Three control units hang side by side in a robot's cabinet, 2.9 kg in all and up to 140 deep, and need a carrier they can be mounted on before it goes in. Measure x from the vehicle's middle, y across it, and heights from the deck. The units' M4 ear holes are at x 183 and 257 (height 306), 273 and 371 (261), and 387 and 441 (276). Their backs lie at y = 152. The deck offers M4 threads at x 215 and 405, y 166. The roof's underside is at 546, with M4 clearance holes at x 350 and 415, y 136, screwed from above. The cabinet is free from y 114 to 333. 200 a year.

One upright sheet can carry all three units and go in as a finished assembly. It is DC01 steel, 1.9 thick, laser cut, folded and powder coated.

Two tabs, 30 wide and 24 long, fold out at the foot onto the deck's threads. Two more fold the other way at the head, under the roof's holes. The head matters: the units hang about 65 out and pull with 1.9 N m. On the foot tabs alone that would mean some 53 MPa in bending and a plate that sways, while the roof holds it with less than 4 N.

The units' screws and the roof's need threads that thin sheet cannot give, so eight holes take self-clinching M4 nuts. Relief cuts 2 wide flank each tab, so that the fold does not tear. The sheet reaches the roof only from x = 320 outward; the rest stops lower.

The part in CadQuery (millimetres):

```python
"""Electronics plate. Its z is measured from the floor, not from the deck, whose top lies at z = 288.53."""

import cadquery as cq

SHEET = 1.9
PLATE_10 = 9.53
PLATE_13 = 12.7
CLEARANCE = {3: 3.4, 4: 4.5, 5: 5.5, 6: 6.6, 8: 9, 10: 11}
CLINCH_HOLE = 5.4
RIGHT = (1, 0, 0)
NEAR = (0, -1, 0)
FAR = (0, 1, 0)

TAB_WIDTH, TAB_REACH, TAB_HOLE = 30, 24, 16
DECK_Z = 279
DECK_TOP = DECK_Z + PLATE_10
SHELF_Z = 847
RACK_Y, RACK_Z = 150, 500
RACK_TABS, RACK_HEADS, RACK_TOP = [(x, RACK_Y, FAR) for x in (215, 405)], [(x, RACK_Y + SHEET, NEAR) for x in (350, 415)], SHELF_Z - PLATE_13
COMPUTER, SAFETY, SWITCH = ((x, RACK_Z + rise) for x, rise in ((220, 95), (322, 50), (414, 65)))


def tab_holes(tabs):
    return [(x + TAB_HOLE * inward[0], y + TAB_HOLE * inward[1]) for x, y, inward in tabs]


def fold_tabs(body, tabs, z):
    """Tabs folded inward at height z, between reliefs: FAR at the foot of the wall, NEAR at its head."""
    root = 2 * SHEET + 1
    for x, y, inward in tabs:
        place = cq.Plane(origin=(x, y, z), xDir=inward, normal=RIGHT)
        relief = cq.Workplane(place).rect(2 * (SHEET + 1), 2 * root).extrude(TAB_WIDTH / 2 + 2, both=True)
        tab = (
            cq.Workplane(place)
            .moveTo(0, root)
            .lineTo(0, 2 * SHEET)
            .tangentArcPoint((2 * SHEET, 0), relative=False)
            .lineTo(TAB_REACH, 0)
            .lineTo(TAB_REACH, SHEET)
            .lineTo(2 * SHEET, SHEET)
            .tangentArcPoint((SHEET, 2 * SHEET), relative=False)
            .lineTo(SHEET, root)
            .close()
            .extrude(TAB_WIDTH / 2, both=True)
        )
        body = body.cut(relief).union(tab)
    return body


UNITS = {  # case width and place (x, z); each case has two ears for M4 screws
    "Computer": (60, COMPUTER), "Safety controller": (84, SAFETY), "Network switch": (40, SWITCH)}

RACK_NUTS = [(x + side * (width / 2 + 7), z) for width, (x, z) in UNITS.values() for side in (-1, 1)]

plate = (
    cq.Workplane("XZ", origin=(0, RACK_Y, 0))
    .polyline([(165, DECK_TOP), (450, DECK_TOP), (450, RACK_TOP), (320, RACK_TOP), (270, RACK_Z + 200), (165, RACK_Z + 200)])
    .close()
    .extrude(-SHEET)
)
plate = plate.edges(cq.selectors.NearestToPointSelector((270, RACK_Y + SHEET / 2, RACK_Z + 200))).fillet(20)
plate = plate.edges(cq.selectors.NearestToPointSelector((165, RACK_Y + SHEET / 2, RACK_Z + 200))).fillet(10)

plate = fold_tabs(plate, RACK_TABS, DECK_TOP)
plate = fold_tabs(plate, RACK_HEADS, RACK_TOP)

plate = plate.cut(
    cq.Workplane("XY", origin=(0, 0, DECK_TOP)).pushPoints(tab_holes(RACK_TABS)).circle(CLEARANCE[4] / 2).extrude(SHEET)
)
plate = plate.cut(
    cq.Workplane("XZ", origin=(0, RACK_Y, 0)).pushPoints(RACK_NUTS).circle(CLINCH_HOLE / 2).extrude(-SHEET)
)
plate = plate.cut(
    cq.Workplane("XY", origin=(0, 0, RACK_TOP)).pushPoints(tab_holes(RACK_HEADS)).circle(CLINCH_HOLE / 2).extrude(-SHEET)
)

result = plate
```
